- Joins two air cylinders and lifts a cart's feeder base off its wheels' frame, up against stops on the machine.
- Datum: midway between the cylinders, on top of their piston plates. y runs from one cylinder to the other.
- Piston plates: centred at y = ±120, 60 mm deep in x and 16 mm thick, each with M8 threads 27 mm either side of its centre.
- The feeder base's flat underside must be pushed squarely to 50 mm above the datum, with a stroke of 40 mm.
- Two hardened locating pins at y = ±170 enter the base. Their shanks are 10 m6, 12 long, and must not work loose.
- An electrical plug is fixed to the edge at x = 30, with M4 screws at y = ±12, 6 mm up.
- Up to 2,230 N from both cylinders together, several times a day.
- 800 a year.

The bar has to pass each cylinder's 1,115 N straight up into the feeder base and hold the pins in line. Bright flat bar of S235, 60 x 12 mm, already has the flat faces that this needs, and its 12 mm let the stroke reach 52 mm. So it is only sawn to 400 mm, drilled and zinced.

The top face does the pushing, so nothing may stand above it except the pins. The M8 heads sit in counterbores 8.5 mm deep, 0.5 mm below the surface. That leaves 3.5 mm of steel under each head, in compression against the piston plate.

The pin holes are reamed to 9.98 mm through the full thickness, for a press fit on the 10 m6 shanks. At y = ±170 they lie 30 mm from the bar's ends. Two M4 threads in the long edge take the plug.

CAD program (FreeCAD, mm):

```python
"""Lift bar. Heights are from the floor: the datum on the piston plates is at z = 630."""

import FreeCAD as App
import Part
from FreeCAD import Vector

CLAMP_Y = 120
DOCK_PIN_Y = 170
LIFT_BAR_Z = (630, 642)
DOCK_PLUG_SCREWS = [(y, LIFT_BAR_Z[1] - 6) for y in (-12, 12)]
PITCH = {2: 0.4, 3: 0.5, 4: 0.7, 5: 0.8, 6: 1, 8: 1.25, 16: 2, 20: 2.5}
CLEARANCE = {3: 3.4, 4: 4.5, 5: 5.5, 6: 6.6, 8: 9, 16: 16.5}
COUNTERBORE = {3: 6.5, 4: 8.2, 5: 9.5, 6: 11, 8: 15}
CYLINDERS = {32: (112, 48, 62, 80, 12, 44, 78, 39), 40: (120, 54, 94, 116, 12, 44, 86, 47), 50: (148, 64, 84, 107, 16, 60, 110, 54)}
LEFT = Vector(-1, 0, 0)
DOWN = Vector(0, 0, -1)


def both(half):
    return (-half, half)


def at(axis, level, points):
    """Points of a pattern on the plane square to an axis."""
    return [{"x": (level, u, v), "y": (u, level, v), "z": (u, v, level)}[axis] for u, v in points]


def around(centres, pattern):
    return [(a + u, b + v) for a, b in centres for u, v in pattern]


def block(xs, ys, zs):
    return Part.makeBox(xs[1] - xs[0], ys[1] - ys[0], zs[1] - zs[0], Vector(xs[0], ys[0], zs[0]))


def holes(shape, points, way, d, depth):
    for p in points:
        shape = shape.cut(Part.makeCylinder(d / 2, depth, Vector(*p), way))
    return shape


def tapped(shape, points, way, m, depth):
    shape = holes(shape, points, way, m, depth)
    return holes(shape, points, way, m - PITCH[m], depth + 2 * PITCH[m])


def clear(shape, points, way, m, depth, sunk=0):
    shape = holes(shape, points, way, CLEARANCE[m], depth)
    if sunk:
        shape = holes(shape, points, way, COUNTERBORE[m], sunk)
    return shape


def cylinder_holes(bore):
    return [(0, y) for y in both(CYLINDERS[bore][-1] / 2)]


part = block(both(30), both(200), LIFT_BAR_Z)
part = clear(part, at("z", LIFT_BAR_Z[1], around([(0, y) for y in both(CLAMP_Y)], cylinder_holes(50))), DOWN, 8, 12, sunk=8.5)
part = holes(part, [(0, y, LIFT_BAR_Z[1]) for y in both(DOCK_PIN_Y)], DOWN, 9.98, 12)
part = tapped(part, at("x", 30, DOCK_PLUG_SCREWS), LEFT, 4, 9)

result = part
Part.show(result)
```
